- An oil tank has a 64 mm square opening low in its front. This cover closes it and lets the user see the oil level.
- Datum: centre of the opening, on the gasket; x right, y up, z outward, mm.
- Tank face: 96 wide, with four M5 threads, 13.5 deep, on an 81 square; 1 mm flat gasket.
- Sight glass: bought, G3/4 thread 10 long, head 33 across. Its middle belongs at y 3, and its back must be open to the oil.
- Mineral oil at about 80 °C, up to 0.6 bar over atmosphere.
- Yearly need: 1,500.

The glass needs 10 mm of thread with oil behind it. So a block of 80 × 52 stands out to 32 and is hollowed 20 deep from behind. That leaves a 12 mm front wall, and the tapped hole breaks through into the hollow. The glass sits at y 3, 21 to the left.

Around the block the plate is 17 thick, with a shallower hollow of 76 × 68, 9 deep. The two hollows keep the walls from becoming one heavy lump, which suits gravity die casting in aluminium A356. They draw with 2° of draft.

At 0.6 bar the oil pushes with 0.06 × 76 × 68 = 310 N, or 78 N on each of four M5 screws. Their corners are spot faced to 16. The gasket face and the glass's seat are machined.

The part in build123d (millimetres):

```python
"""Sump cover."""

from collections import namedtuple
from build123d import *

Z = Vector(0, 0, 1)
Holes = namedtuple("Holes", "at out depth d pitch", defaults=[0])  # mouths, and the way they face; tapped if they have a pitch


def square(side):
    return [(i * side / 2, j * side / 2) for i in (-1, 1) for j in (-1, 1)]


def level(z, points=((0, 0),)):
    return [(x, y, z) for x, y in points]


GLASS_THREAD = (26.44, 1.814)
DIE_DRAFT = 2
DIE_STOCK = 1.5
BLEND = 3
COVER_R = 7
SUMP_W = 94
SUMP_T = 16
SUMP_BLOCK = (80, 52)
SUMP_TOP = 32
GLASS_AT = (-21, 3)
SUMP_HOLLOWS = (((76, 68), 9), ((72, 38), 20))
REAR_T = 7.5
SUMP_BOLTS = Holes(level(SUMP_T, square(81)), Z, SUMP_T, 5.5)
REAR_BOLTS = Holes(level(REAR_T, [(x, y) for x in (-40.5, 40.5) for y in (-108, -36, 36, 108)]), Z, REAR_T, 6.6)
SUMP_SEATS, REAR_SEATS = (Holes([(x, y, z + 1) for x, y, z in h.at], Z, 1, d) for h, d in ((SUMP_BOLTS, 16), (REAR_BOLTS, 12)))
GLASS_TAP = Holes(level(SUMP_TOP, [GLASS_AT]), Z, 17, *GLASS_THREAD)


def facing(at, out, x=None):
    return Location(Plane(at, x_dir=x, z_dir=out))


def mouths(place, holes, lift=0):
    """The place of each hole's mouth on a placed piece."""
    return [place * facing(at, holes.out) * Pos(0, 0, lift) for at in holes.at]


def rod(d, z0, z1, mode=Mode.ADD):
    with Locations((0, 0, (z0 + z1) / 2)):
        Cylinder(d / 2, abs(z1 - z0), mode=mode)


def bore(d, z0, z1):
    rod(d, z0, z1, Mode.SUBTRACT)


def drill(*sets):
    for holes in sets:
        with Locations(*mouths(Pos(), holes)):
            bore(holes.d, 0, -holes.depth)
            if holes.pitch:
                bore(holes.d - holes.pitch, 0, -holes.depth - 2 * holes.pitch)


def mill_off(x=(-500, 500), y=(-500, 500), z=(-500, 500)):
    with Locations(tuple(sum(span) / 2 for span in (x, y, z))):
        Box(*(abs(b - a) for a, b in (x, y, z)), mode=Mode.SUBTRACT)


def face_to(z0, z1):
    mill_off(z=(-500, z0))
    mill_off(z=(z1, 500))


def flat_at(part, z):
    return part.faces().filter_by(Plane.XY).filter_by_position(Axis.Z, z - 0.01, z + 0.01).sort_by(SortBy.AREA)[-1]


def blend_roots(r, *faces):
    """Fillets the foot of all that stands on these faces."""
    fillet([edge for face in faces for wire in face.inner_wires() for edge in wire.edges()], r)


def round_corners(sketch, r):
    """Rounds every sharp corner of a sketch's outline."""
    edges = sketch.face().outer_wire().order_edges()
    sharp = [b @ 0 for a, b in zip([edges[-1], *edges], edges) if (a % 1).get_angle(b % 0) > 5]
    fillet([v for v in sketch.vertices() if any((Vector(v) - p).length < 0.01 for p in sharp)], r)


def sump_cover_casting():
    with BuildPart() as p:
        with BuildSketch(Plane.XY.offset(-DIE_STOCK)) as plate:  # notched beside its four ears
            RectangleRounded(SUMP_W, SUMP_W, COVER_R - 0.5)
            with GridLocations(SUMP_W + 6, SUMP_BLOCK[1] + 8, 2, 2):
                Circle(6, mode=Mode.SUBTRACT)
            round_corners(plate, BLEND)
        extrude(amount=DIE_STOCK + SUMP_T + 1, taper=DIE_DRAFT)
        with BuildSketch(Plane.XY.offset(SUMP_T + 1)):
            RectangleRounded(*SUMP_BLOCK, BLEND + 1)
        extrude(amount=SUMP_TOP + DIE_STOCK - SUMP_T - 1, taper=DIE_DRAFT)
        blend_roots(2, flat_at(p, SUMP_T + 1))
        for size, depth in SUMP_HOLLOWS:
            with BuildSketch(Plane.XY.offset(-DIE_STOCK)):
                RectangleRounded(*size, COVER_R + 3)
            extrude(amount=DIE_STOCK + depth, taper=DIE_DRAFT, mode=Mode.SUBTRACT)
            fillet(flat_at(p, depth).outer_wire().edges(), 2)
    return p.part


with BuildPart() as p:
    add(sump_cover_casting())
    face_to(0, SUMP_TOP)
    drill(SUMP_SEATS, SUMP_BOLTS, GLASS_TAP)

result = p.part
```
